At the end of a robot arm, the last reducer has to be clamped to its carrier and its steel case covered. From the front of the reducer's Ø72 flange, which is 6 thick, the Ø54 case stands 25 mm forward, and the back of a Ø60 tool flange turns at 26; eight M3 screws on Ø67 from 22.5° run from the front through the reducer's flange into the carrier. Other screw heads on the carrier leave a circle of Ø84, and a Ø5 setting pin must line up the tool flange with this piece at 135°, outside a radius of 28. The joint peaks at 23 N m, dust and spatter reach it, and the year's need is 300.

One flanged sleeve can both clamp and cover. I turn it from 6061 tube.

The flange is Ø76 x 5, well inside the Ø84 circle and wider than the reducer's own, so it presses on the whole of it. The M3 heads sink into Ø6 counterbores 3.2 deep. At a modest 2 kN each, friction carries 8 x 2 x 0.15 x 33.5 = 80 N m, against 23.

The barrel is Ø60, in line with the tool flange, and bored 54.1 to slip over the case. It ends at 25, which leaves 1 mm to the turning part. Its 3 mm wall carries no load, as the tool's weight goes through the reducer.

A slot 5 wide and 8 deep at 135° takes the setting pin. It starts at radius 28 and leaves about 1 mm of wall over the case. Twelve half-round notches, 3 deep, go round the front rim.

The model, in CadQuery:

```python
"""Wrist nose."""

import cadquery as cq

CLEAR = {2: 2.4, 3: 3.4, 4: 4.5, 5: 5.5, 6: 6.6, 8: 9, 10: 11}
CAP_HEAD = {2: 3.8, 3: 5.5, 4: 7, 5: 8.5, 6: 10, 8: 13, 10: 16}  # ISO 4762
COUNTERBORE = {3: 6, 4: 7.5, 5: 9.5, 6: 10.5, 8: 14}
SINK = {m: m + 0.2 for m in CAP_HEAD}
EDGE = 0.5  # lead-in on every bore and spigot
ZERO_W = 5  # the setting pin's diameter, and the width of its slot

REDUCER_GAP = 3
REDUCER_BODY = (54, 28)  # diameter, up to z
CASE_BOLT, CASE_PCD, CASE_BOLTS = 3, 67, 8

NOSE_D, NOSE_FLANGE, NOSE_T, NOSE_L = 60, 76, 5, REDUCER_BODY[1] - REDUCER_GAP
NOSE_BORE = REDUCER_BODY[0] + 0.1
NOSE_NOTCHES, NOSE_NOTCH = 12, (4, 3)
ZERO_R, ZERO_ANGLE, ZERO_DEEP = 28, 135, 8
ZERO_LONG = 2.5 * ZERO_W  # from its inner end out through the rim

flange_r, nose_r, bore_r = NOSE_FLANGE / 2, NOSE_D / 2, NOSE_BORE / 2

nose = (
    cq.Workplane("XZ")
    .polyline([
        (flange_r - EDGE, 0),
        (flange_r, EDGE),
        (flange_r, NOSE_T - EDGE),
        (flange_r - EDGE, NOSE_T),
        (nose_r, NOSE_T),
        (nose_r, NOSE_L - EDGE),
        (nose_r - EDGE, NOSE_L),
        (bore_r + EDGE, NOSE_L),
        (bore_r, NOSE_L - EDGE),
        (bore_r, EDGE),
        (bore_r + EDGE, 0),
    ])
    .close()
    .revolve(360, (0, 0, 0), (0, 1, 0))
)

nose = (
    nose.copyWorkplane(cq.Workplane("XY", origin=(0, 0, NOSE_T)))
    .polarArray(CASE_PCD / 2, 22.5, 360, CASE_BOLTS)
    .cboreHole(CLEAR[CASE_BOLT], COUNTERBORE[CASE_BOLT], SINK[CASE_BOLT])
)

nose = (
    nose.copyWorkplane(cq.Workplane("XY", origin=(0, 0, NOSE_L)))
    .polarArray(NOSE_D / 2, 0, 360, NOSE_NOTCHES)
    .circle(NOSE_NOTCH[0] / 2)
    .cutBlind(-NOSE_NOTCH[1])
)

nose = (
    nose.copyWorkplane(cq.Workplane("XY", origin=(0, 0, NOSE_L)))
    .transformed(rotate=(0, 0, ZERO_ANGLE))
    .center(ZERO_R + ZERO_LONG / 2, 0)
    .slot2D(ZERO_LONG, ZERO_W)
    .cutBlind(-ZERO_DEEP)
)

result = nose
```
